Job: keep a ball bearing's outer ring in its seat when the shaft is pushed rearward with 400 N. One per servo motor, 1,500 a year.

Datum is the bearing's rear face, rearward positive. The outer ring is 62 across with 1 mm corner radii. The aluminium hub round it is 80 across, and its face lies 0.2 ahead of the datum, so that the ring is clamped first. The hub has three M4 threads, evenly spaced on a 69 circle, 11 deep. The inner ring, 40 across, and a shaft shoulder, 37 across, turn in the middle and must run free. Live windings start 7 behind the datum; keep at least 3 mm from them, screws included. The place is closed and greasy, and warm in service.

The windings leave 4 mm for plate and screw heads together. A flat ring 3 mm thick with countersunk screws uses three of them and keeps 4 mm clear, whereas a cap screw's 4 mm head on top would reach the windings.

It is cut by laser from S355 sheet, then drilled, countersunk and zinc plated. A ring this plain doesn't need a press tool at 1,500 a year.

The bore is 54. That covers the outer ring by 4 mm all round, 3 of them on its flat face, and stays 7 mm clear of the turning inner ring. The outside, 82, leaves 2 mm of metal beyond the countersinks, which are 9 across. Each screw takes 133 N of the thrust, little for an M4.

The model, in CadQuery:

```python
"""Bearing retainer."""

import cadquery as cq

CLEARANCE = {2.5: 2.9, 3: 3.4, 4: 4.5, 6: 6.6}
RETAINER_CIRCLE, RETAINER_M, RETAINER_SCREWS = 69, 4, 3
RETAINER_D = 82
RETAINER_T = 3
RETAINER_BORE = 54
RETAINER_SINK_D = 2.24 * RETAINER_M  # ISO 10642; flush heads stay 4 clear of the winding

retainer = (
    cq.Workplane("XY")
    .circle(RETAINER_D / 2)
    .circle(RETAINER_BORE / 2)
    .extrude(RETAINER_T)
    .faces(">Z")
    .workplane(origin=(0, 0, RETAINER_T))
    .polarArray(RETAINER_CIRCLE / 2, 0, 360, RETAINER_SCREWS)
    .cskHole(CLEARANCE[RETAINER_M], RETAINER_SINK_D, 90)
)

result = retainer
```
